- The pressure tube of the cylinder that lifts a rock breaker's boom.
- Datum: its lower end, which is welded to the cap in a groove that the cap brings. The cap's spigot reaches 6 mm inside.
- The piston's seal suits a 5 inch (127 mm) bore. The piston's faces travel between 6 and 970 mm.
- A head sleeve fits over the top 20 mm. Its inner shoulder is at 975 mm, and its socket is bored to suit the tube.
- A valve pad is welded to the outside.
- Pressure: up to 250 bar, when an outside shock opens the holding valve.
- Weather, dust and knocks.
- 40 a year.

Welding will pull this tube out of round, and the piston's seal needs a true bore. So I start from drawn S355 tube that is already close to size, weld everything to it, and only then hone. Honing takes just 0.03 mm off the wall.

The tube is 152.4 mm outside with 12.7 mm of wall, 12.67 after honing, which leaves a bore of 127.06 mm. At 250 bar the inner surface sees 139 MPa, and the 317 kN on the cap adds 57 MPa along the tube. That leaves reserve for the welds, and the thick wall helps against dents, which would stop the piston.

The length is 975 mm, up to the sleeve's shoulder. The piston turns back at 970, so in work its seal never crosses the joint between tube and sleeve. The ends are plain, because the weld groove lies in the cap.

CAD program (OpenSCAD, mm):

```openscad
// Lift barrel.

$fn = 192;

LARGE_TUBE = 152.4;
LARGE_NECK = 13;
EYE_FLAT = 85;
HONED = 0.03;  // comes off the tube's wall after welding; the bore stays within H9
TUBE_WALL = 12.7 - HONED;
CAP_L = 47;
SLEEVE_L = 75;
SLEEVE_SOCKET = 20;  // the barrel ends inside the sleeve, beyond the piston's travel
GLAND_FLANGE = 25;

LIFT_HEAD = 1200;
LIFT_FLOOR = EYE_FLAT + LARGE_NECK + CAP_L;
LIFT_SLEEVE_Z = LIFT_HEAD - GLAND_FLANGE - SLEEVE_L;
LIFT_BARREL = LIFT_SLEEVE_Z + SLEEVE_SOCKET - LIFT_FLOOR;

eps = 0.1;

module pipe(d, wall, length) {
    difference() {
        cylinder(d = d, h = length);
        translate([0, 0, -eps])
            cylinder(d = d - 2 * wall, h = length + 2 * eps);
    }
}

pipe(LARGE_TUBE, TUBE_WALL, LIFT_BARREL);
```
